A cable conduit crosses a robot's elbow in a free loop and ends in a swivel on the joint's axis. This bracket holds the swivel. Datum: the joint's axis and the flat cover that it stands on, in mm.
- Four M5 screws through the cover, at 85 either way along and 49 either way across.
- Above: the swivel, on the axis, with a 64 square flange.
- Below: a conduit bend with the same flange. Its outlet lies 54 from its flange face and must be 52 above the cover, level with the next fitting. A nut 52 across and the conduit leave it in the across direction.
- Both flanges share four M5 screws with nuts, 26 either way, and have a 36 bore full of cables.
- Sideways pull up to 100 N at the swivel.
- Dust and splashes. 1,200 a year.

The outlet's height settles the bracket's: 52 + 54 puts the underside of the top at 106 above the cover, and 3 mm steel makes it 109 high.

It is a hat, cut by laser from one DC01 sheet, folded four times and then painted all over, since bare DC01 rusts where it is splashed. The legs stand along the long screw spacing, 134 apart inside, so the conduit leaves between them through the open side. Top and legs are 70 wide, to back the 64 flanges. The feet widen to 114 to reach screws 98 apart.

With 100 N at the top, each leg's foot bears at most 50 x 109 = 5.5 N m. On a 70 x 3 section of 105 mm³ that is 52 MPa, well within mild steel.

The hole in the top is 42 across, against the fittings' 36. The steel edge thus stands back between the two plastic flanges, and no cable can touch it.

The model, in build123d:

```python
"""Elbow bracket."""

import math
from build123d import *

CENTRE = (0, 0)


def polar(radius, angle, about=CENTRE):
    return (about[0] + radius * math.cos(math.radians(angle)), about[1] + radius * math.sin(math.radians(angle)))


def grid(along, across):
    return [(a, b) for a in along for b in across]


PLATE = 3
CLEAR = {3: 3.4, 4: 4.5, 5: 5.5, 6: 6.6, 8: 9, 10: 11, 12: 13.5, 16: 17.5, 20: 22}
CONDUIT_BORE = 36
FITTING_SCREWS = grid((-26, 26), (-26, 26))
BRACKET_HIGH = 109
BRACKET_WIDE = 70
ELBOW_CAP_CIRCLE = 196
PLANES = {"X": Plane.YZ, "Y": Plane.XZ, "Z": Plane.XY}
CUT = Mode.SUBTRACT


def point(axis, level, at=CENTRE):
    return {"X": (level, *at), "Y": (at[0], level, at[1]), "Z": (*at, level)}[axis[-1]]


def plane(axis, level):
    return PLANES[axis].offset(-level if axis == "Y" else level)


def disc(across, *spots):
    with BuildSketch() as sketch, Locations(*(spots or [CENTRE])):
        Circle(across / 2)
    return sketch.sketch


def outline(corners):
    """A polygon; a third number rounds that corner."""
    with BuildSketch() as sketch:
        turning = sum(p[0] * q[1] - q[0] * p[1] for p, q in zip(corners, corners[1:] + corners[:1]))
        Polygon(*[c[:2] for c in (corners if turning > 0 else corners[::-1])], align=None)
        for a, b, radius in (c for c in corners if len(c) > 2 and c[2]):
            fillet(sketch.vertices().sort_by_distance((a, b, 0))[0], radius)
    return sketch.sketch


def oblong(a0, a1, b0, b1, radius=0):
    with BuildSketch() as sketch, Locations(((a0 + a1) / 2, (b0 + b1) / 2)):
        RectangleRounded(a1 - a0, b1 - b0, radius) if radius else Rectangle(a1 - a0, b1 - b0)
    return sketch.sketch


def pad(axis, start, end, sketch, mode=Mode.ADD, rounded=(0, 0), draft=0):
    """Extrudes a sketch from one level to another; its edges there may be rounded."""
    with BuildPart() as feature:
        extrude(plane(axis, start) * sketch, abs(end - start), dir=point(axis, math.copysign(1, end - start)), taper=draft)
        for level, radius in zip((start, end), rounded):
            if radius:
                fillet(feature.edges().filter_by_position(getattr(Axis, axis), level - 1e-3, level + 1e-3), radius)
    add(feature.part, mode=mode)


def bracket_sizes(circle):
    """Where a bracket's screws stand, along and across it, and half its span over the legs."""
    along, across = polar(circle / 2, 30)
    return along, across, round(along) - 15


def bracket_foot(circle):
    along, across, span = bracket_sizes(circle)
    return oblong(span + 7, span + 23, -across - 8, across + 8, 6) - disc(CLEAR[5], (along, -across), (along, across))


def bracket_holes():
    """The steel's edge stands back between the two plastic fittings, so that no line touches it."""
    return disc(CONDUIT_BORE + 6) + disc(CLEAR[5], *FITTING_SCREWS)


circle = ELBOW_CAP_CIRCLE

span, bend = bracket_sizes(circle)[2], PLATE
half = [(span + 10, 0), (span - PLATE, 0, bend + PLATE), (span - PLATE, BRACKET_HIGH - PLATE, bend), (0, BRACKET_HIGH - PLATE),
        (0, BRACKET_HIGH), (span, BRACKET_HIGH, bend + PLATE), (span, PLATE, bend), (span + 10, PLATE)]
with BuildPart() as piece:
    pad("Y", -BRACKET_WIDE / 2, BRACKET_WIDE / 2, outline(half))
    pad("Z", 0, PLATE, bracket_foot(circle))
    mirror(about=Plane.YZ)
    pad("Z", BRACKET_HIGH - PLATE, BRACKET_HIGH, bracket_holes(), CUT)

result = piece.part
```
